This is the lower plate of a hexacopter's centre frame, 46 mm below its twin; sizes run from its centre, x forward. Six arm brackets, at 30° and every 60° on, take M3 screws 131 mm out and ±12.5 across, and 151 out and ±21.5 across, and each 32 mm wide arm root swings down outside radius 156; M3 screws also hold leg units (±10, ±82 and ±112), payload hangers (±120, ±77.5) and board posts (radius 56 at 60°, 180°, 300°), while battery bays midway between arms have 4 mm pegs 135 out and ±28 across, two M3 clinch nuts need 4.2 mm holes at (−131, ±41.5), and cable grommets need 10 mm at (52, 0) and 8 mm at (−117, 0), (−42, 30), (−43, −52) and (0, ±64). An arm brings 21 N m, a landing leg 228 N; make 3,000 a year, as light as stiffness allows.

The 21 N m of an arm, over 46 mm between the plates, becomes about 450 N in this one. Stiffness matters more than strength, so it is 3 mm 6061-T6, routed from sheet and anodised.

Six ears carry the outer bracket screws. A notch 35 mm wide in each ear lets the 32 mm arm root swing down with 1.5 mm a side.

Between the load paths the metal can go. Seven trays, 1.8 mm deep, leave a 1.2 mm floor: a hexagon 80 mm across flats in the middle and one tray under each battery. Between them, spokes 30 mm wide keep the full thickness out to every bracket, where 450 N makes only 5 MPa. A ring of full thickness round the hexagon holds the board posts. One tray starts further out and one ends early, each to leave a grommet on full metal.

All trays are cut from the inner face with 6.5 mm corners, so the underside stays flat for the units that mount there. A 16 mm hole goes through the centre.

The part in CadQuery (millimetres):

```python
"""Bottom plate."""

import math
import cadquery as cq

M3_CLEAR = 3.4
SIDES = (1, -1)
ARM_ANGLES = (30, 330, 90, 270, 150, 210)   # the two red front arms, the side arms, the rear arms
PACK_ANGLES = (0, 60, 120, 180, 240, 300)
BOTTOM_T = 3
EAR_ROOT, EAR_TIP = (144, 35), (161, 25)
NOTCH = (156, 17.5)            # lets the arm fold through the bottom plate
TRAY_FLOOR, TRAY_R, HUB_TRAY = 1.2, 6.5, 80                     # trays in the bottom plate's inner face lighten it; the middle one is a hexagon
SPOKE_HALF, SPOKE_END = 15, 116                                 # between them a spoke of full thickness runs out to each bracket
TRAYS = {(63, 122): (0, 60, 120, 300), (63, 108): (180,), (75, 122): (240,)}     # from and to under each pack; two stop short of a grommet
BRACKET_SCREWS = [(x, s * y) for x, y in ((131, 12.5), (151, 21.5)) for s in SIDES]
BAY_PEG = (135, 28)
POWER_POST_R = 56
POWER_POSTS = (60, 180, 300)
BELLY_HOLES = [(0, 0, 16), (52, 0, 10), (-117, 0, 8), (-42, 30, 8), (-43, -52, 8), (0, 64, 8), (0, -64, 8)]
STATUS_SCREW = (-131, 41.5)
RETRACT_SCREWS = [(s * 10, y) for y in (82, 112) for s in SIDES]
RAIL_Y = 77.5
HANGER_X = 120


def polar(r, angle):
    return r * math.cos(math.radians(angle)), r * math.sin(math.radians(angle))


def turned(point, angle):
    (c, s), (x, y) = polar(1, angle), point
    return x * c - y * s, x * s + y * c


def mirrored(half):
    """A whole outline from its half on the +y side."""
    return half + [(x, -y) for x, y in half[::-1] if y]


def round_frame(points, angles):
    return [turned(p, a) for a in angles for p in points]


def both_sides(point):
    return [(point[0], s * point[1]) for s in SIDES]


def four_corners(x, y):
    return [(a * x, b * y) for a in SIDES for b in SIDES]


def frame_plate(thickness):
    notch_mouth = (EAR_TIP[0], NOTCH[1])
    ear = [EAR_ROOT, EAR_TIP, notch_mouth, NOTCH]
    points = round_frame(mirrored(ear)[::-1], sorted(ARM_ANGLES))
    body = cq.Workplane("XY").polyline(points).close().extrude(thickness)
    # each kind of corner lies at its own distance from the centre
    for corner, radius in zip(ear, (4, 3, 1, 1.2)):
        reach = math.hypot(*corner)
        body = (
            body.edges("|Z")
            .filter(lambda e: abs(math.hypot(e.Center().x, e.Center().y) - reach) < 0.01)
            .fillet(radius)
        )
    return body


CLINCH_HOLE = 4.2
BOTTOM_PLATE_HOLES = {
    M3_CLEAR: round_frame(BRACKET_SCREWS, ARM_ANGLES) + round_frame(RETRACT_SCREWS, (0, 180)) + four_corners(HANGER_X, RAIL_Y)
    + [polar(POWER_POST_R, a) for a in POWER_POSTS],
    CLINCH_HOLE: both_sides(STATUS_SCREW), 4.1: round_frame(both_sides(BAY_PEG), PACK_ANGLES)}


def tray(start, end):
    """The corners of a tray between two spokes, along a pack."""
    between = ARM_ANGLES[0]
    heel, (shoulder, half) = turned((0, -SPOKE_HALF), between), turned((SPOKE_END, -SPOKE_HALF), between)
    slope = math.tan(math.radians(between))
    side = [(x, heel[1] + (x - heel[0]) * slope) for x in (start, min(end, shoulder))]
    return mirrored(side + ([(end, half - (end - shoulder) / slope)] if end > shoulder + TRAY_R else []))


BOTTOM_PLATE_TRAYS = [([polar(HUB_TRAY / math.sqrt(3), a) for a in sorted(ARM_ANGLES)], (0,)), *[(tray(*span), angles) for span, angles in TRAYS.items()]]


def make_bottom_plate():
    plate = frame_plate(BOTTOM_T)
    for d, spots in BOTTOM_PLATE_HOLES.items():
        plate = plate.cut(cq.Workplane("XY").pushPoints(spots).circle(d / 2).extrude(BOTTOM_T))
    for x, y, d in BELLY_HOLES:
        plate = plate.cut(cq.Workplane("XY").moveTo(x, y).circle(d / 2).extrude(BOTTOM_T))
    for corners, angles in BOTTOM_PLATE_TRAYS:
        pocket = (
            cq.Workplane("XY", origin=(0, 0, TRAY_FLOOR))
            .polyline(corners).close()
            .extrude(BOTTOM_T - TRAY_FLOOR)
            .edges("|Z").fillet(TRAY_R)
        )
        for angle in angles:
            plate = plate.cut(pocket.rotate((0, 0, 0), (0, 0, 1), angle))
    return plate


result = make_bottom_plate()
```
